Please design the carrier for the junction board in the turntable's connector box. A technician must be able to draw the board out at the back without touching the cradle above. We need 40 a year.

Datum: middle of the lower edge of the opening, on the outside of the box's rear wall. The opening is 112 mm wide and 34 mm high, up to the lid. The wall has M3 threads 62 mm to each side, 21 mm up. Just 1 mm below the datum lies the rim of the base, over which the part must slide.

The board is 108 × 72 × 1.6 mm, with its centre 45 mm inside the datum. Its four 3.2 mm holes are 99 × 63 mm apart. Its underside must sit 8 mm above the datum. Connectors begin 96 mm inside. The part also closes the opening. It carries only the board and the push of its plugs.

One bent sheet can be both drawer and door. I use 2 mm 5052-H32, laser-cut and bent once at a 2 mm inside radius, which this alloy takes well.

The floor is 111 mm wide, so it slides in the 112 mm opening with 0.5 mm on each side. It ends 83 mm inside, 2 mm past the board's front edge and 13 mm short of the connectors. Its underside is flat and passes the base's rim with 1 mm to spare.

The upright panel lies on the outside of the wall. From 8 mm up it widens to 134 mm, which gives an 11 mm overlap at each side for the two M3 screws. The ears start above the bend, so the bend line stays straight and 111 mm long.

Four 4.2 mm holes take clinched standoffs. These are 8 mm long from the underside, so the board stands 6 mm above the sheet. An M3 clinched standoff needs about 6 mm from its centre to an edge, or the edge bulges and the grip suffers. The holes have 6 mm at the floor's sides. A floor that ended level with the board would leave the front two only 4.5 mm, so it runs 2 mm further in, which gives them 6.5 mm.

The model, in FreeCAD:

```python
"""Board tray. Draws out at the back (+Y), over the rim of the base, so the board is changed with the cradle in place; z = 0 is its underside. The origin lies under the board's centre, so the brief's datum is at y = 45."""

import math

import FreeCAD as App
import Part
from FreeCAD import Vector

CLEARANCE = {3: 3.4, 4: 4.5, 5: 5.5, 6: 6.6, 10: 11}  # ISO 273 medium
BOX_W = 108
BOX_H = 44
BOX_CORNER = 4
BOARD_Y = 9
BOARD_L = 108
BOARD_W = 72
BOARD_MARGIN = 4.5
STANDOFF_D = 4.2
TRAY_Z = 10
TRAY_T = 2
TRAY_BEND = 2
TRAY_L = 111
TRAY_LIP = 2  # the floor runs so far past the board's front edge, for the front standoffs' grip
TRAY_EARS_L, TRAY_EARS_Z, TRAY_SCREW_X, TRAY_SCREW_Z = 134, 8, 62, 21
TRAY_BACK, TRAY_H = BOX_W / 2 - BOARD_Y, BOX_H - TRAY_Z
DOWN = Vector(0, 0, -1)
FORWARD = Vector(0, -1, 0)


def corners(x, y, z=0):
    return [Vector(i * x, j * y, z) for i in (-1, 1) for j in (-1, 1)]


def plain_holes(places, d, depth, direction):
    return [Part.makeCylinder(d / 2, depth, p, direction) for p in places]


def screw_holes(places, d, depth, direction):
    """Clearance holes."""
    return plain_holes(places, CLEARANCE[d], depth, direction)


def board_screws(z):
    return corners(BOARD_L / 2 - BOARD_MARGIN, BOARD_W / 2 - BOARD_MARGIN, z)


def tray_screws(y):
    return [Vector(i * TRAY_SCREW_X, y, TRAY_SCREW_Z) for i in (-1, 1)]


def tray_section(x):
    """Floor and back wall in one bent sheet, drawn across the tray at x."""
    front = -BOARD_W / 2 - TRAY_LIP
    outside = TRAY_BACK + TRAY_T
    bend_y, bend_z = TRAY_BACK - TRAY_BEND, TRAY_T + TRAY_BEND

    def bend(r):
        c = r * math.sqrt(0.5)
        return [Vector(x, bend_y, bend_z - r), Vector(x, bend_y + c, bend_z - c), Vector(x, bend_y + r, bend_z)]

    outer = bend(TRAY_BEND + TRAY_T)
    inner = bend(TRAY_BEND)
    floor = Part.makePolygon([inner[0], Vector(x, front, TRAY_T), Vector(x, front, 0), outer[0]])
    wall = Part.makePolygon([outer[2], Vector(x, outside, TRAY_H), Vector(x, TRAY_BACK, TRAY_H), inner[2]])
    edges = floor.Edges + [Part.Arc(*outer).toShape()] + wall.Edges + [Part.Arc(*reversed(inner)).toShape()]
    return Part.Face(Part.Wire(edges))


tray = tray_section(-TRAY_L / 2).extrude(Vector(TRAY_L, 0, 0))

ears = Part.makeBox(TRAY_EARS_L, TRAY_T, TRAY_H - TRAY_EARS_Z, Vector(-TRAY_EARS_L / 2, TRAY_BACK, TRAY_EARS_Z))
ears = ears.makeFillet(BOX_CORNER, [e for e in ears.Edges if abs(e.Length - TRAY_T) < 1e-6])
tray = tray.fuse(ears).removeSplitter()

holes = plain_holes(board_screws(TRAY_T), STANDOFF_D, TRAY_T, DOWN)
holes += screw_holes(tray_screws(TRAY_BACK + TRAY_T), 3, TRAY_T, FORWARD)
tray = tray.cut(holes)

result = tray
Part.show(result)
```
